- A lid for an open liquid channel in the top of a burette's valve block. Titrant (acids, alkalis, silver nitrate, in water or ethanol) must not touch the steel plate that presses from above.
- Datum: the cylinder's axis. The valve's axis lies 58 mm behind it, and the channel, 1.5 mm wide, joins the two.
- An O-ring lies in the block 3 mm either side of the channel's centre line and seals against the lid.
- Eight steel stops, 4.4 mm in diameter, pass through: four on a radius of 15.5 mm round the cylinder's axis and four at 13.5 mm round the valve's, at 45° to the line between them. Their length is cut to suit the lid.
- Two bosses, 9 mm in diameter, pass through 12 mm either side of the valve's axis.
- Room: 21.4 mm radius round each axis. Between the two, the hood's wall curves in to 11 mm either side of the channel's centre line at the middle.
- 2 bar, which lifts with about 75 N. 1,500 a year.

The plate above carries the 75 N, so the lid needs no stiffness. It only has to keep titrant off the steel and give the O-ring a smooth face. PTFE does both and is indifferent to acids, alkalis and ethanol.

I take 0.5 mm sheet. PTFE creeps under load, and a thin layer has little height to lose, so the O-ring keeps its squeeze.

The outline has two lobes of 21.2 mm radius with a narrower waist, inside the room allowed. Holes of 4.5 mm clear the stops by 0.05 mm all round, which also locates the lid. Holes of 9.5 mm clear the bosses. There is no hole over the channel, since the liquid turns down again at both ends.

The piece is flat, so I punch it from sheet, outline and holes together. At 1,500 a year a simple die soon pays. I don't cut it by laser: the beam heats PTFE well past 400 °C, where it gives off poisonous fumes, hydrogen fluoride among them.

The part in FreeCAD (millimetres):

```python
"""Channel gasket."""

from math import cos, radians, sin, sqrt

import FreeCAD as App
import Part
from FreeCAD import Vector

SPAN = 58
LOBE = 21.2
WAIST = 45.5
GASKET_T = 0.5
PORT_X = 12
PORT_D = 9
GUARD_PCR = 15.5
SLEEVE_PCR = 13.5
SPACER_HOLE = 4.5


def polar(r, angle, x=0, y=0):
    return x + r * cos(radians(angle)), y + r * sin(radians(angle))


BLOCK_SCREWS = [polar(r, a, 0, y) for r, y in ((GUARD_PCR, 0), (SLEEVE_PCR, SPAN)) for a in (45, 135, 225, 315)]


def eight(r):
    """Two lobes of radius r over cylinder and valve, with a hollow waist."""
    side = sqrt(WAIST**2 - (SPAN / 2) ** 2)
    x, y = side * r / WAIST, SPAN / 2 * r / WAIST
    arcs = [
        Part.Arc(Vector(-x, y), Vector(0, -r), Vector(x, y)),
        Part.Arc(Vector(x, y), Vector(side - WAIST + r, SPAN / 2), Vector(x, SPAN - y)),
        Part.Arc(Vector(x, SPAN - y), Vector(0, SPAN + r), Vector(-x, SPAN - y)),
        Part.Arc(Vector(-x, SPAN - y), Vector(WAIST - r - side, SPAN / 2), Vector(-x, y)),
    ]
    return Part.Face(Part.Wire([arc.toShape() for arc in arcs]))


PORTS = [(-PORT_X, SPAN), (PORT_X, SPAN)]  # suction left, delivery right
outline = eight(LOBE)
thickness = GASKET_T
holes = [(SPACER_HOLE, BLOCK_SCREWS), (PORT_D + 0.5, PORTS)]

piece = outline.extrude(Vector(0, 0, thickness))
for d, places in holes:
    for x, y in places:
        piece = piece.cut(Part.makeCylinder(d / 2, thickness + 2, Vector(x, y, -1)))

result = piece
Part.show(result)
```
